When a robot vacuum stops, or its dust bin is carried to the waste, dust must not fall back out of the bin's inlet. Design the flap that closes it from inside.

Datum: midway between two mounting holes in the bin's wall.

- The wall is 2 mm thick, of clear polycarbonate.
- The holes are 2.6 mm, at 18 mm to each side, counterbored from outside to 4.2 mm, 0.9 deep.
- The inlet is 48 wide, from 6.5 to 23.5 below the holes, with 3 mm corners.
- The lip of the bin's cover reaches down along the wall's inner face, to 3.5 above the holes.
- Whenever the bin is lifted, the outer face round the holes slides past a fixed collar about 0.5 mm away, so nothing may stand out there.

The fan draws air inward and must open the flap with less than 100 Pa. Owners rinse the bin under the tap. We make 60,000 robots a year, with one flap each.

One piece of silicone does the work of flap, hinge and fasteners. It stays soft and can be rinsed.

The sheet is 52 × 28.3 mm and laps 2 mm past the inlet at the sides and bottom. It is 0.8 mm thick and weighs about 1.4 g. At 100 Pa the air pushes with 816 mm² × 100 Pa = 0.08 N, six times that weight, which leaves force to bend the strip under the holes. How far it opens has to be tested.

Two studs of 2.6 mm are pushed through the holes from inside with a blunt pin, and their 3.6 mm barbs snap into the counterbores. They end 0.15 mm below the wall's outer face, so they clear the collar. That leaves no tail to pull them by, so the push has to be tried on the first mouldings.

The part is pressed from a charge of rubber. The barbs are undercuts, but silicone is soft enough to strip out of the mould, so no slides are needed.

CAD program (build123d, mm):

```python
"""Check flap. Drawn from the inner face of the bin's wall, at the height of its studs."""

from build123d import *

SIDES = (1, -1)  # left, right
INLET_Y, INLET_Z = 24, (36, 53)
BIN_WALL = 2
FLAP_STUD_Y, FLAP_STUD_Z, FLAP_STUD_D, STUD_SINK = 18, 59.5, 2.6, 0.9


def outline(points, radius=0):
    """A polygon; a point's third number, or else radius, rounds its corner."""
    area = sum(a[0] * b[1] - b[0] * a[1] for a, b in zip(points, points[1:] + points[:1]))
    with BuildSketch() as sketch:
        Polygon(*[p[:2] for p in (points if area > 0 else points[::-1])], align=None)
        for p in points:
            if r := (p[2] if len(p) > 2 else radius):
                fillet(sketch.vertices().sort_by_distance((*p[:2], 0))[0], r)
    return sketch.face()


def rect(x0, x1, y0, y1, radius=0):
    return outline([(x0, y0), (x1, y0), (x1, y1), (x0, y1)], radius)


def prisms(faces, z0, z1, draft=0, plane=Plane.XY):
    """Outlines drawn out from z0 to z1 over the plane; the draft narrows them on the way."""
    solids = []
    for face in faces if isinstance(faces, list) else [faces]:
        solid = Solid.extrude(face.moved(Pos(0, 0, z0)), (0, 0, z1 - z0))
        if draft:
            walls = [f for f in solid.faces() if abs(f.normal_at().Z) < 0.5]
            solid = solid.draft(walls, Plane((0, 0, z0), z_dir=(0, 0, z1 - z0)), draft)
        solids.append(solid.moved(plane.location))
    return solids


def pad(faces, z0, z1, draft=0, plane=Plane.XY):
    add(prisms(faces, z0, z1, draft, plane))


def turned(profile, angle=360, start=0):
    """A profile of (radius, height) points, revolved about z."""
    return Solid.revolve(outline(profile).moved(Rot(0, 0, start) * Plane.XZ.location), angle, Axis.Z)


ALONG_X = Plane.YZ  # outlines in (y, z), drawn out along x

r, drop = FLAP_STUD_D / 2, FLAP_STUD_Z - INLET_Z[0] + 2
neck = BIN_WALL - STUD_SINK + 0.05
stud = turned([(0, 0), (r, 0), (r, neck), (r + 0.5, neck), (r - 0.3, neck + 0.7), (0, neck + 0.7)])
with BuildPart() as flap:
    pad(rect(-INLET_Y - 2, INLET_Y + 2, -drop, 2.8, 2), 0, -0.8, plane=ALONG_X)
    add([stud.moved(Pos(0, s * FLAP_STUD_Y) * Rot(0, 90, 0)) for s in SIDES])

result = flap.part
```
